This part carries a wrist joint's motion from its gear to the next link. Zero is the outer face of the gear's circular spline; plus is toward the link.

The spline is 59.96 mm across and 8 long. Eight M3 screws on a 54 circle, first at 22.5°, hold your part and the spline to the bearing behind. The joint's fixed seal has two lips for a 67.9 shaft, between −4 and +3. In the middle sit a 17 x 25 x 4 lip seal, directly on the zero plane, and beyond it a 13 mm tube to be bonded in, with an 11 mm bore for wires.

The link has a 68 H7 bore and seats at +10, with eight M4 screws on a 35 circle, first at 22.5°, and a 4 mm dowel at 0° on that circle. Loads: 70 N m torque, 40 N m tilting. Coolant outside, grease inside. 400 a year.

I make it a cup that drops 5 mm over the spline, so that one turned part centres on the gear, carries the seal and centres the link. The outside is 67.9 from end to end: the rear is the track for both seal lips, the front is the link's pilot. Hard anodising keeps the lips from wearing a groove.

The M3 heads must lie below the link's face. A trench from 48 to 60 mm, 7 deep, sinks them and leaves a 3 mm floor to clamp. An O-ring groove of 62 inside runs outside all the screws, so water stops there.

The M4 threads run through 10 mm of metal. At peak each screw holds 70 / 0.0175 / 8 = 500 N by friction, or 3.3 kN of clamp at 0.15. That pull on small threads is why I choose 7075. The through threads open toward the grease, so the screws need sealing thread lock. The centre steps from 25 for the seal to 13.06 for the bonded tube and 11 for the wires.

The model, in build123d:

```python
"""Output flange 17. The brief's zero, the outer face of the circular spline, lies at z = 33 here; plus is the same way."""

import math
from dataclasses import dataclass
from functools import cache
from build123d import *

PRESS = 0.02
PILOT_PLAY = 0.1
BOND = 0.06
LEAD_IN = 0.5
EDGE = 0.3
SPOT_FACE = 1.5
DOWEL_PROUD = 3
PITCH = {2: 0.4, 2.5: 0.45, 3: 0.5, 4: 0.7, 5: 0.8, 6: 1, 8: 1.25, 12: 1.75}
TAP_DRILL = {2: 1.6, 2.5: 2.05, 3: 2.5, 4: 3.3, 5: 4.2, 6: 5, 8: 6.8, 12: 10.2}
CLEARANCE = {2: 2.4, 2.5: 2.9, 3: 3.4, 4: 4.5, 5: 5.5, 6: 6.6, 8: 9, 12: 13.5}
FACE_GROOVE = {1: (1.5, 0.75), 1.5: (2, 1.15), 2: (3, 1.5)}
BORE_SEAL_WIDTH = 4
SPRING_GAP = 2
SHIELD_LIP = 2
ENCODER_END = 12.3


@dataclass(frozen=True)
class Board:
    """A round drive board with a cable hole, four screws and three notches for leads"""

    name: str
    d: float
    bore: float
    circle: float
    screw: float
    notch: tuple  # width, depth
    pair: float  # between the two screws that carry the cable bracket


SMALL_BOARD = Board("Wrist drive board", 62, 13, 54, 2.5, (9, 7), 7)


@dataclass(eq=False)
class Drive:
    """One size of the joint drive. Z runs from its seat in the housing toward the output"""

    size: int
    ratio: int
    gear: tuple  # outside, screw circle, screw, flexspline cup, the housing's ring that it is screwed to
    stack: tuple  # thicknesses: cartridge flange, end shield, flexspline brim, roller bearing, circular spline
    spline: tuple  # outside, screw circle, number of screws, width of the output seal
    link: tuple  # output flange, screw circle, screw, number of screws, plate, dowel, dowel circle
    trenches: tuple  # in the output flange, circle and width: for the heads of the spline's screws, and for lightness
    motor: tuple  # cartridge, stator, rotor, lamination stack, end winding, lead hole, its circle
    shaft: tuple  # journal, bearing outside, bearing width, bore, cable bore, nose, outside of its seal
    snap_ring: tuple  # groove, thickness, width
    brake: tuple  # outside, length, screw
    torques: tuple  # N m: motor, brake, joint rated, joint peak
    board: Board
    shaft_relief: float = 0  # the motor shaft's wider bore behind the wave generator
    back_d: float = 0  # the cartridge's narrower end behind the stator
    neck: float = 0
    cooled: bool = False  # a bridge leads the heat of the board's MOSFETs into the cartridge

    def __post_init__(self):
        self.d, self.circle, self.screw, self.cup_d, self.seat_ring = self.gear
        self.spline_d, self.spline_circle, self.spline_screws, self.seal_width = self.spline
        self.boss_d, self.link_circle, self.link_screw, self.link_screws, self.plate, self.dowel, self.dowel_circle = self.link
        self.case_d, self.stator_d, self.rotor_d, self.iron, self.winding, self.lead_hole, self.lead_circle = self.motor
        self.shaft_d, self.bearing_d, self.bearing_width, self.shaft_bore, self.bore, self.nose_d, self.bore_seal_d = self.shaft
        self.brake_d, self.brake_length, self.brake_screw = self.brake
        # Levels ahead of the seat
        self.flange_top, self.shield_top, self.brim_top, self.ring_top = (sum(self.stack[:n]) for n in (1, 2, 3, 4))
        self.spline_top = sum(self.stack) + 1
        self.mouth = self.spline_top + self.screw
        self.lead_in = LEAD_IN if self.size < 32 else 2 * LEAD_IN
        self.face = self.mouth + max(7, self.screw + 2) + self.neck
        self.hub_room = self.face - self.lead_in - DOWEL_PROUD  # the pilot centres the link before the dowel enters
        self.skirt = self.mouth - self.seal_width - 1
        self.web_top, self.pilot_top = self.shield_top + 0.5, self.brim_top - 1
        self.front_bearing = self.flange_top + 1
        self.snap_level = self.front_bearing + self.bearing_width
        self.input_seal = self.snap_level + SHIELD_LIP
        self.wave_top, self.wave_hub = self.spline_top - 2.5, self.ring_top - 6
        self.nose_top = self.spline_top + BORE_SEAL_WIDTH - 1
        # Levels behind it
        self.iron_top = self.flange_top - 2 - self.winding
        self.iron_back = self.iron_top - self.iron
        self.floor = self.iron_back - self.winding - 1
        self.spring_seat = self.floor - self.bearing_width - SPRING_GAP
        self.back = self.spring_seat - 1
        self.brake_back = self.back - self.brake_length
        self.board_level = self.brake_back - (20 if self.cooled else 15)
        # Diameters that follow from the others
        self.tube_d, self.rotor_seat, self.hub_d, self.flats = self.bore + 2, self.shaft_d + 5, self.shaft_d - 1, self.shaft_d - 2
        self.tail_d, self.brim_bore = self.shaft_d - 2.5, self.spline_d + 4
        self.race = (self.bearing_d - self.shaft_d) * 0.3
        self.rim_d, self.abutment, self.retainer_d = self.d - 0.4, self.bearing_d - self.race - 0.4, self.bearing_d + 13
        self.brake_circle = self.brake_d - 2 * self.brake_screw - 1
        self.cord, self.groove_at = 2, -3.5
        self.groove_d = self.case_d - 1.5 * self.cord
        # The output face is sealed outside all of its screws; where the link's screws stand in the open, on both sides of these too
        cord = 1 if self.size < 32 else 1.5
        self.face_rings = [(sum(self.trenches[0]) + 2, cord)] + [(self.bore + 2, cord), (round(self.link_circle + 7.5), cord)] * bool(self.neck)
        self.hub_back, self.tube_top = self.face + self.plate + SPOT_FACE, self.mouth + 5
        self.tube_back = self.brake_back - ENCODER_END


SIZE_17 = Drive(17, 100, gear=(80, 74, 3, 44, 5.5), stack=(4, 3, 3, 14, 8), spline=(60, 54, 8, 7),
                link=(68, 35, 4, 8, 5, 4, 35), trenches=((54, 6),),
                motor=(66, 60, 36, 14, 4, 5, 52), shaft=(20, 27, 4, 14, 11, 17, 25),
                snap_ring=(19.2, 1.2, 1.75), brake=(46, 13, 2.5), torques=(0.56, 0.5, 30, 70), board=SMALL_BOARD)


def corners(outline):
    """A closed outline of (diameter, z) or (diameter, z, chamfer) as plain (diameter, z) corners."""
    points = []
    for k, (d, z, *chamfer) in enumerate(outline):
        if not chamfer:
            points.append((d, z))
            continue
        for next_d, next_z, *_ in (outline[k - 1], outline[(k + 1) % len(outline)]):
            share = chamfer[0] / math.hypot((next_d - d) / 2, next_z - z)
            points.append((d + (next_d - d) * share, z + (next_z - z) * share))
    return points


def profile(*outline, at=Plane.XY):
    """The half section of a round piece or bore about the Z axis of a plane."""
    with BuildSketch(Plane(at.origin, x_dir=at.x_dir, z_dir=-at.y_dir)) as half:
        with BuildLine():
            Polyline([(d / 2, z) for d, z in corners(outline)], close=True)
        make_face()
    return half.sketch


def ring(inside, outside, low, high):
    return profile((inside, low), (outside, low), (outside, high), (inside, high))


def on_circle(d, count=1, start=0):
    angles = [math.radians(start + 360 * k / count) for k in range(count)]
    return [(d / 2 * math.cos(a), d / 2 * math.sin(a)) for a in angles]


def discs(spots, d, z=0, at=Plane.XY):
    with BuildSketch(at.offset(z)) as pattern:
        with Locations(*spots):
            Circle(d / 2)
    return pattern.sketch


def drill(spots, d, start, end, at=Plane.XY):
    extrude(discs(spots, d, start, at), end - start, dir=at.z_dir, mode=Mode.SUBTRACT)


def tap_blind(spots, screw, start, end, at=Plane.XY):
    """A thread from start to end, with the tap drill three pitches deeper."""
    drill(spots, TAP_DRILL[screw], start, end + math.copysign(3 * PITCH[screw], end - start), at)
    drill(spots, screw, start, end, at)


def cut_face_groove(inside, cord, z, side=1):
    """For an O-ring, in a face at z that looks toward side."""
    width, depth = FACE_GROOVE[cord]
    revolve(ring(inside, inside + 2 * width, z - side * depth, z), mode=Mode.SUBTRACT)


def spline_spots(s):
    return on_circle(s.spline_circle, s.spline_screws, 180 / s.spline_screws)


def link_spots(s):
    return on_circle(s.link_circle, s.link_screws, 180 / s.link_screws)


def dowel_spot(s):
    return on_circle(s.dowel_circle)


def section_of(outline):
    outside, inside = outline
    return profile(*outside, *reversed(inside))


def output_flange_outline(s):
    """A cup over the circular spline. Its outside is the track of both lips of the output seal, and the pilot of the next link."""
    outside, seal_top = s.boss_d - PILOT_PLAY, s.spline_top + BORE_SEAL_WIDTH
    return ([(outside, s.face, s.lead_in), (outside, s.skirt, EDGE)],
            [(s.bore, s.face, EDGE), (s.bore, s.tube_top), (s.tube_d + BOND, s.tube_top), (s.tube_d + BOND, seal_top, EDGE),
             (s.bore_seal_d, seal_top), (s.bore_seal_d, s.spline_top, LEAD_IN), (s.spline_d, s.spline_top), (s.spline_d, s.skirt, LEAD_IN)])


@cache
def make_output_flange(s):
    with BuildPart() as flange:
        revolve(section_of(output_flange_outline(s)))
        for circle, width in s.trenches:
            revolve(ring(circle - width, circle + width, s.mouth, s.face), mode=Mode.SUBTRACT)
        drill(spline_spots(s), CLEARANCE[s.screw], s.spline_top, s.mouth)
        drill(dowel_spot(s), s.dowel - PRESS, s.face + DOWEL_PROUD - 2 * s.dowel, s.face)
        for o_ring in s.face_rings:
            cut_face_groove(*o_ring, s.face)
        if s.neck:
            tap_blind(link_spots(s), s.link_screw, s.face, s.face - 2.25 * s.link_screw)
        else:
            drill(link_spots(s), s.link_screw, 0, s.face)
    return flange.part


result = make_output_flange(SIZE_17)
```
